Two of these plates, 6.3 mm apart, form the head and fixed handle of a ferrule crimper. Sizes are in mm from the crimp's centre, x along the handle.

- Four jaw pins, 8.75 from the centre: Ø3.5 at −12° and 168°, Ø3.95 at 78° and 258°.
- Jaw ends pass through the plate: triangles (0.1, −3.7), (3.8, 0), (3.8, −7.4), with ribs 0.55 proud of the lower slanting side, repeated every 90°. Each turns 24.5° clockwise about its pin.
- Spring anchor Ø2.9 at (35.3, 16.4); lever pins Ø5 at (101, 16) and (141.5, 20.9).
- Between the plates, two spring levers on the lever pins hold a link's end at (45, 5.5), in a seat of 7.1 outer radius. The plates cover the seat and keep the link in sideways.
- A ring of 21 radius turns against the inner face.
- The moving handle's nose, 8.4 radius, swings in this plate's plane, 30.5 from the centre, between −24° and −41°.
- A grip slides on from the rear. Its hollow ends at x = 147; a notch in its lower wall runs from x = 64 to 74.
- Worst load per plate: 5 kN up at the front lever pin, 2.8 kN down at the rear. It may flex but not stay bent.
- 100,000 a year.

The plate is a flat spring as much as a frame, so I stamp it from 2.5 mm 42CrMo4, temper it to 48 HRC and shot-peen the sheared edges. The worst load bends it most at the front lever pin, with 113 N·m. With the pin's hole taken off, a straight lower edge would bear 1,480 MPa there, against a yield near 1,340, still to be tested. So the lower edge runs 1 mm deeper round that pin, and I estimate 1,200 MPa at it and 1,120 at the upper edge. I ask the grip's designer to lower the floor of the hollow to suit, by 1 mm at x = 102, tapering to nothing at x = 74 and x = 142; that leaves about 1.5 mm of wall under the pin. The handle narrows to a 12.7 mm waist with large radii, which spreads the bending.

The head is a round of 21 mm radius that covers the ring and stays about 1 mm clear of the handle's nose. Its window is a four-pointed star with 0.2 mm beside the open jaw ends and round reliefs at the inner corners. Pin holes are reamed, since the jaws' positions depend on them. Below the waist a small barb snaps into the grip's notch. Blackening, with oil, protects it from rust.

The part in FreeCAD (millimetres):

```python
"""Base plate. Cheek and fixed handle. The jaws' ends reach through its star window."""

import math
import FreeCAD as App
import Part
from FreeCAD import Vector


def turned(point, angle):
    x, y = point
    c, s = math.cos(math.radians(angle)), math.sin(math.radians(angle))
    return Vector(x * c - y * s, x * s + y * c, 0)


def polar(radius, angle):
    return turned((radius, 0), angle)


def heading(v):
    return math.degrees(math.atan2(v.y, v.x))


CHEEK_T = 2.5
PLAY = 0.1
HEAD_R = 21
LOBE_R = 8.3
SEAT = (45, 5.5)
ANCHOR = (35.3, 16.4)
LEVER_PINS = [(101, 16), (141.5, 20.9)]
JAW_PIN_STUD = 4
JAW_RIVET_STUD = 3.5
LEVER_STUD = 5
STUD_D = 3
QUARTERS = (0, 90, 180, 270)
SQUARE = 5.4
CORNER = SQUARE / 2**0.5
STAR_ROOM, STAR_RELIEF_R, STAR_TIP_R = 1, 1.1, 0.45
JAW_PINS = [polar(8.75, a - 12) for a in QUARTERS]  # at half the jaw's turn, so that the ribs have the same play open and shut
JAW_RIVETS, JAW_DOWELS = JAW_PINS[::2], JAW_PINS[1::2]
BASE_OUTLINE = [
    ((0, 0), HEAD_R), ((25, 4.5), -4.3), ((35.4, 4.8), -1.25), (SEAT, LOBE_R), ((54.6, 1.5), -1.5),  # cheek, throat and lobe
    ((63.5, 3.4), -1), ((65.6, 1.7), 0.6), ((70.2, 2.9), 1.25), ((74.6, 3.4), -2.5),  # barb for the grip
    (LEVER_PINS[0], 7.2),  # deeper under the front lever pin, where the load bends the plate most
    (LEVER_PINS[1], 5.3), ((130, 37.8), -15), ((106.5, -25.2), 50),  # tail
    ((73.5, 38.7), -20), ((61, 17), 4)]  # flexing waist


def runs(circles):
    """The straight runs of a belt, from each circle to the next."""
    for (a, ra), (b, rb) in zip(circles, circles[1:]):
        a, b = Vector(*a), Vector(*b)
        out = polar(1, heading(b - a) - math.degrees(math.acos((ra - rb) / (b - a).Length)))
        yield a + out * ra, b + out * rb


def belt(circles):
    """The outline of a belt that runs round the circles."""
    lines = list(runs(circles + circles[:1]))
    edges = []
    for (a, b), (c, _), (centre, r) in zip(lines, lines[1:] + lines[:1], circles[1:] + circles[:1]):
        centre = Vector(*centre)
        start = heading(b - centre)
        turn = (heading(c - centre) - start) % math.copysign(360, r)  # clockwise round a negative radius
        middle = centre + polar(abs(r), start + turn / 2)
        edges += [Part.makeLine(a, b), Part.Arc(b, middle, c).toShape()]
    return Part.Wire(edges)


edge, flank = CORNER + 2 * PLAY, CORNER + STAR_ROOM
points = [turned((edge, y - flank), a) for a in QUARTERS for y in (-edge, edge)]
star = Part.Face(Part.makePolygon(points + points[:1])).extrude(Vector(0, 0, CHEEK_T))
relief = Part.makeCylinder(STAR_RELIEF_R, CHEEK_T, Vector(-CORNER, 0, 0))  # negative, to keep the circles' seams inside the star
reliefs = [relief.rotated(Vector(0, 0, 0), Vector(0, 0, 1), a) for a in QUARTERS]
star = star.multiFuse(reliefs).removeSplitter()
uprights = [e for e in star.Edges if abs(e.tangentAt(e.FirstParameter).z) > 0.99]
star = star.makeFillet(STAR_TIP_R, uprights)

plate = Part.Face(belt(BASE_OUTLINE)).extrude(Vector(0, 0, CHEEK_T)).cut(star)
for places, d in (([ANCHOR], STUD_D), (JAW_RIVETS, JAW_RIVET_STUD), (JAW_DOWELS, JAW_PIN_STUD), (LEVER_PINS, LEVER_STUD)):
    for place in places:
        plate = plate.cut(Part.makeCylinder(d / 2, CHEEK_T, Vector(*place)))

result = plate.translated(Vector(0, 0, -CHEEK_T / 2))
Part.show(result)
```
